Cover for the wiring box on top of a hydraulic valve. Coordinates are in mm from the middle of the box's flat rim, with z upward.

- The box's ends rise above the rim and leave 64.8 between them; the box is 46.5 wide.
- The opening below spans x = -12 to 14.5 and |y| up to 20.75 in its wide part, and 59 by 17.6 lengthwise.
- A rubber gasket, 2 thick, lies round the opening. It must be squeezed by about 20%, and it leaves the corners beyond |x| = 24, |y| = 15 free.
- M3 pan-head screws at (±28.3, ±19.5).
- M5 mounting bolts with 8.5 heads drop through at (21.5, ±15.5) and (-19, ±16.25) while the lid is on.
- This bolt pattern is lopsided, so the lid must not fit turned half round.
- Indicator lenses, 7 in diameter, at (26, -7) and (-26, 7), with 3 mm light pipes at (25.5, -5.5) and (-25.5, 5.5).
- A flat nameplate, 28 by 42, centred on x = 1.25.
- 20,000 a year; splashed and knocked.

Knocks, and a volume that pays for a die, point to die-cast aluminium A380, painted black. The lid measures 64.4 by 46.2 mm and is 5.5 mm thick, with drafted sides.

Four corner feet, 1.6 mm high, land on the rim. They stop the 2 mm gasket at 20% squeeze, and the screws pass through them, so tightening does not bend the lid. The screw heads sit in corner notches, whose floors lie 2 mm below the flat top.

The underside is hollowed by 2.5 mm over the box's opening, which evens the wall. The top is flat for 31 mm under the nameplate, then falls 1.1 mm toward each end.

Bolt openings taper from 9.5 to 9.0 mm, still wide enough for the heads. Lens seats are cast, and the 3.2 mm light-pipe holes are drilled.

A peg at (11.9, -17) reaches 2.5 mm below the rim. Turned half round, it would stand at x = -11.9, where the opening ends at -12, and land on the rim.

The part in build123d (millimetres):

```python
"""Lid. Here z = 0 is its underside, at the top of the feet, 1.6 above the box's rim."""

from build123d import *

BOLTS = [(21.5, -15.5), (-19, -16.25), (-19, 16.25), (21.5, 15.5)]
BOLT_MID = (BOLTS[0][0] + BOLTS[1][0]) / 2
BODY_L = 65
BODY_W = 46
END = BODY_L / 2
WELL_D = 9.5
LID_SCREWS = [(x, y) for x in (-28.3, 28.3) for y in (-19.5, 19.5)]
LID_L, LID_T, LID_FOOT, LID_NOTCH, FOOT_X, FOOT_Y = 64.4, 5.5, 1.6, 2, 24, 15
LID_FLAT, LID_CROWN = 31, 1.2
LID_KEY = (11.9, -17)  # meets the box's rim if the lid is the wrong way round
LENS_AT = (26, -7)
LENS_D = 7
LENS_Z = 4
LAMP_AT = (25.5, -5.5)
PIPE_HOLE = 3.2
UP = (Align.CENTER, Align.CENTER, Align.MIN)
CUT = Mode.SUBTRACT


def drafted(plane, length, degrees, mode=Mode.ADD):
    """Extrudes the last sketch from its plane, with walls that lean inward."""
    for prism in extrude(amount=length, mode=Mode.PRIVATE).solids():
        walls = prism.faces() - prism.faces().filter_by(plane)
        add(prism.draft(walls, plane if length > 0 else -plane, degrees), mode=mode)


def room_outline(inset=0):
    """The cross-shaped room between the bolt wells, at the box's rim"""
    with BuildSketch() as room:
        Rectangle(59 - 2 * inset, 17.6 - 2 * inset)
        with Locations((BOLT_MID, 0)):
            Rectangle(26.5 - 2 * inset, 41.5 - 2 * inset)
        corners = room.vertices().sort_by_distance((BOLT_MID, 0, 0))
        fillet(corners[4:], 3 - inset)
        fillet(room.vertices().sort_by_distance((BOLT_MID, 0, 0))[:4], 7 + inset)
    return room.sketch


def lid_casting():
    with BuildPart() as lid:
        with BuildSketch():
            RectangleRounded(LID_L, BODY_W + 0.2, 0.6)
        drafted(Plane.XY, LID_T, 2)
        with BuildSketch(Plane.XZ):  # the crown is flat under the nameplate
            with BuildLine():
                fall = TangentArc((LID_FLAT / 2, LID_T), (END, LID_T - LID_CROWN), tangent=(1, 0))
                Polyline(fall @ 1, (END, 0), (0, 0), (0, LID_T), fall @ 0)
            make_face()
            mirror(about=Plane.YZ)
        extrude(amount=BODY_W, both=True, mode=Mode.INTERSECT)
        with BuildSketch(), GridLocations(LID_L / 2 + FOOT_X, BODY_W / 2 + 0.1 + FOOT_Y, 2, 2):  # feet limit the gasket's squeeze
            RectangleRounded(LID_L / 2 - FOOT_X, BODY_W / 2 + 0.1 - FOOT_Y, 0.6)
        drafted(Plane.XY, -LID_FOOT, 2)
        with BuildSketch():
            add(room_outline())
        drafted(Plane.XY, LID_T - 3, 5, CUT)
        fillet(lid.faces().filter_by(Plane.XY).sort_by(Axis.Z)[-2].edges(), 0.8)
        with Locations(LID_KEY):
            Cone(3, 3.2, LID_T - 2.5, align=UP)
            Cone(1.5, 1.3, LID_FOOT + 2.5, rotation=(180, 0, 0), align=UP)
        top, (x, y) = Plane.XY.offset(LID_T), LID_SCREWS[-1]
        with BuildSketch(top), GridLocations(2 * x + 5, 2 * y + 5, 2, 2):
            RectangleRounded(12, 12, 3.5)
        drafted(top, -LID_NOTCH, 5, CUT)
        with Locations(*[(x, y, -LID_FOOT) for x, y in BOLTS]):
            Cone(WELL_D / 2 - 0.25, WELL_D / 2, LID_FOOT + LID_T, align=UP, mode=CUT)
        with Locations(*[(x, y, -LID_FOOT) for x, y in LID_SCREWS]):
            Cone(1.65, 1.9, LID_FOOT + LID_T, align=UP, mode=CUT)
        with PolarLocations(0, 2), Locations((*LENS_AT, LENS_Z)):
            Cone(LENS_D / 2 + 0.15, LENS_D / 2 + 0.3, LID_T - LENS_Z, align=UP, mode=CUT)
    return lid.part


with BuildPart() as lid:
    add(lid_casting())
    with PolarLocations(0, 2), Locations(LAMP_AT):
        Hole(PIPE_HOLE / 2)

result = lid.part
```
